Up to 1,500 A must pass from a brass shaft to a removable stud receiver through one part on the shaft's nose, which has an M22 x 1 thread 8 mm long and, 10 mm behind its end, a shoulder 24.95 mm across. Ahead of the shaft's end this part must leave 2.6 mm for a loose 20 mm collar, which air pushes forward with about 110 N, and a way for a 5 mm pin, whose seal it must keep in the collar's open 7.5 mm recess; 9 mm ahead it meets the receiver's 38 mm face, which has a 25.97 mm spigot 3 mm long, 3.2 mm holes every 30 degrees on a 32 mm circle, and a ring nut M42 x 1.5. A boot's rubber lip, 2.5 mm thick with a 37 mm mouth, has to hold on it from 1.5 mm behind the shaft's end, and the receiver must be settable in 15 degree steps wherever the thread stops; 400 a year.

Current wants a hard-pressed bare face, so the flange is drawn dry against the shaft's shoulder with 30 N m. That gives about 30 / (0.2 x 0.022) = 6.8 kN on 109 mm², or 63 MPa. Brass conducts well, and it is turned, tapped and threaded from bar.

The front has a 26 mm bore for the spigot and an M42 x 1.5 thread outside. Behind the thread, a 39 mm groove 2.5 mm wide stretches the lip by 2 mm. Inside, a floor with a 5.3 mm hole leaves the 2.6 mm for the collar, and holds the collar and the pin's seal in.

Nobody can say at which angle the thread will stop. Two seats for a 3 mm dowel therefore lie 195 degrees apart: against holes every 30 degrees, the second one gives the half steps. The same seats take a pin spanner.

The part in CadQuery (millimetres):

```python
"""Nose flange.

y runs rearward from its front face, so the shaft's end lies at y = 9. A name that ends in _Y
is a station on the shaft's axis, where this front face is at NOSE_Y.
"""

from math import radians, tan
import cadquery as cq

DRILL_POINT = 140
PRESS = 0.03
LEAD_IN = 0.5

SHAFT_Y = -30.5
SHAFT_M = 22
SHOULDER_Y = -20.5
WALL_COLLAR = 2.5
WALL_Y = SHAFT_Y - WALL_COLLAR
PIN_D = 5
RING_NUT_M = 42
ADAPTER_SPIGOT_D = 26
NOSE_Y, NOSE_DOWEL_R, NOSE_DOWEL_D = -39.5, 16, 3
NOSE_L = SHOULDER_Y - NOSE_Y  # drawn dry against the shaft's shoulder with 30 N m, its end face takes the weld current
INDEX_STEP = 30  # with the two dowel seats the receiver is set in half steps, wherever the nose flange's thread ends
LIP_Y, LIP_T, LIP_D = -29, 2.5, 39

# (diameter, y) corners of the turned outlines
NOSE_OUT = [
    (RING_NUT_M - 2, 0),
    (RING_NUT_M, 1),
    (RING_NUT_M, LIP_Y - NOSE_Y),
    (LIP_D, LIP_Y - NOSE_Y),
    (LIP_D, LIP_Y + LIP_T - NOSE_Y),
    (RING_NUT_M - 0.5, LIP_Y + LIP_T - NOSE_Y),
    (RING_NUT_M - 0.5, 15),
    (30, 15),
    (30, NOSE_L - LEAD_IN),
    (30 - 2 * LEAD_IN, NOSE_L),
]
NOSE_IN = [
    (ADAPTER_SPIGOT_D + 2 * LEAD_IN, 0),
    (ADAPTER_SPIGOT_D, LEAD_IN),
    (ADAPTER_SPIGOT_D, 3.5),
    (PIN_D + 0.3, 3.5),
    (PIN_D + 0.3, WALL_Y - 0.1 - NOSE_Y),
    (SHAFT_M - 1, WALL_Y - 0.1 - NOSE_Y),
    (SHAFT_M - 1, SHAFT_Y - 0.8 - NOSE_Y),
    (SHAFT_M, SHAFT_Y - 0.8 - NOSE_Y),
    (SHAFT_M, NOSE_L),
]

piece = (
    cq.Workplane("XY")
    .polyline([(d / 2, y) for d, y in NOSE_OUT + NOSE_IN[::-1]])
    .close()
    .revolve(360, (0, 0, 0), (0, 1, 0))
)

# A blind H7 hole with a lead-in
seat_r = (NOSE_DOWEL_D - PRESS) / 2
seat_depth = 5.5
drill_r = seat_r - 0.1
drill_depth = seat_depth + 0.6
dowel_seat = (
    cq.Workplane("XY", origin=(NOSE_DOWEL_R, 0, 0))
    .polyline(
        [
            (0, 0),
            (seat_r + LEAD_IN, 0),
            (seat_r, LEAD_IN),
            (seat_r, seat_depth),
            (drill_r, seat_depth),
            (drill_r, drill_depth),
            (0, drill_depth + drill_r / tan(radians(DRILL_POINT / 2))),
        ]
    )
    .close()
    .revolve(360, (0, 0, 0), (0, 1, 0))
)

# they also take a pin spanner
for angle in (0, 180 + INDEX_STEP / 2):
    piece = piece.cut(dowel_seat.rotate((0, 0, 0), (0, 1, 0), -angle))

result = piece
```
